- Turns a screw's rotation into a strut's stroke: 50 mm at 2 mm/s, 450 N peak either way, 0.32 N m.
- Datum: the rear face, toward the motor.
- Screw: M6 × 1, stainless, PTFE grease.
- Guide: 14 mm bore with a keyway 2.05 mm wide, out to 7.9 mm from the axis. The key is 2 × 2 × 6 mm and travels with this part.
- Rod: 11.95 mm across, its end face at 7.5 mm. It has an M10 × 0.5 socket, 6.3 mm deep.
- A second nut for taking up play, M9 × 0.5 outside and 4 mm long, must sit in the rear, 0.3 mm below the face.
- Both faces meet hard stops if control fails.
- Needed each year: 60.

This piece slides on stainless steel at both its thread and its outside, so I make it of phosphor bronze. It is turned, with piston, spigot and the M6 and M10 threads in one chucking so that they run true to each other.

The M6 thread is 7.5 mm long. Its flanks carry 450 / 70 mm² = 6.4 MPa, which is low for greased bronze. The piston is 13.93 mm across and 7.5 mm long. It guides the rod's end, and its faces meet the stops.

The rear socket takes the play nut 0.3 mm below the face, so the stop never hits it. The keyseat is milled 1.97 mm wide and grips the key. Its floor lies 5.75 mm from the axis, which leaves 1.25 mm over the play nut's thread. An M10 × 0.5 spigot with a relief groove at its root screws fully home in the rod.

CAD program (build123d, mm):

```python
"""Drive nut. Bronze nut and guide piston, with the seat of its key and the socket of the backlash ring."""

import math
from build123d import *

FINE_PITCH = 0.5
SPIGOT = 5.5
KEY_WIDE = 2
KEY_LONG = 6
KEY_FLOOR = 5.75
KEYSEAT_WIDE = 1.97
NUT_D, NUT_LONG, NUT_THREAD = 13.93, 7.5, 10
BACKLASH_THREAD = 9
BACKLASH_SOCKET_THREAD, BACKLASH_SOCKET_DEEP = 4.7, 5.5
SCREW_D = 6


def corners(outline):
    """The outline's points (radius, z), from the axis and back to it, with its chamfers worked in."""
    plain = [(0, outline[0][1]), *outline, (0, outline[-1][1])]
    points = []
    for k, (d, z, *broken) in enumerate(plain):
        here = Vector(d / 2, z)
        steps = [(Vector(plain[n][0] / 2, plain[n][1]) - here).normalized() * broken[0] for n in (k - 1, k + 1)] if broken else [Vector()]
        points += [(here.X + step.X, here.Y + step.Y) for step in steps]
    return [p for k, p in enumerate(points) if k == 0 or math.dist(p, points[k - 1]) > 1e-6]


def section(outline):
    """Half section of a turned outline, to revolve about z."""
    with BuildSketch(Plane.XZ) as half:
        with BuildLine():
            Polyline(corners(outline), close=True)
        make_face()
    return half.sketch


def groove(root_d, z, wide):
    """Half section of an outside groove that begins at z."""
    with BuildSketch(Plane.XZ) as half:
        with Locations((root_d / 2, z)):
            Rectangle(2, wide, align=Align.MIN)
    return half.sketch


def mouth(d, z, lead_in, way):
    """A bore's chamfered mouth at z; way is -1 where the outline begins and 1 where it ends."""
    return [(d, z - way * lead_in), (d + 2 * lead_in, z)][::way]


NUT_OUT = [(NUT_D, 0, 0.3), (NUT_D, NUT_LONG, 0.3), (NUT_THREAD, NUT_LONG), (NUT_THREAD, NUT_LONG + SPIGOT, 0.35)]
NUT_IN = [*mouth(BACKLASH_THREAD, 0, 0.1, -1), (BACKLASH_THREAD, BACKLASH_SOCKET_THREAD), (BACKLASH_THREAD - FINE_PITCH, BACKLASH_SOCKET_THREAD), (BACKLASH_THREAD - FINE_PITCH, BACKLASH_SOCKET_DEEP),
          (SCREW_D, BACKLASH_SOCKET_DEEP), (SCREW_D, NUT_LONG + SPIGOT)]
NUT_RELIEF, NUT_RELIEF_WIDE = NUT_THREAD - 0.8, 1.5

with BuildPart() as part:
    revolve(section(NUT_OUT))
    revolve(groove(NUT_RELIEF, NUT_LONG, NUT_RELIEF_WIDE), mode=Mode.SUBTRACT)
    revolve(section(NUT_IN), mode=Mode.SUBTRACT)
    with BuildSketch(Plane.YZ.offset(KEY_FLOOR)):
        with Locations((0, NUT_LONG / 2)):
            SlotOverall(KEY_LONG, KEYSEAT_WIDE, rotation=90)
    extrude(amount=KEY_WIDE, mode=Mode.SUBTRACT)

result = part.part
```
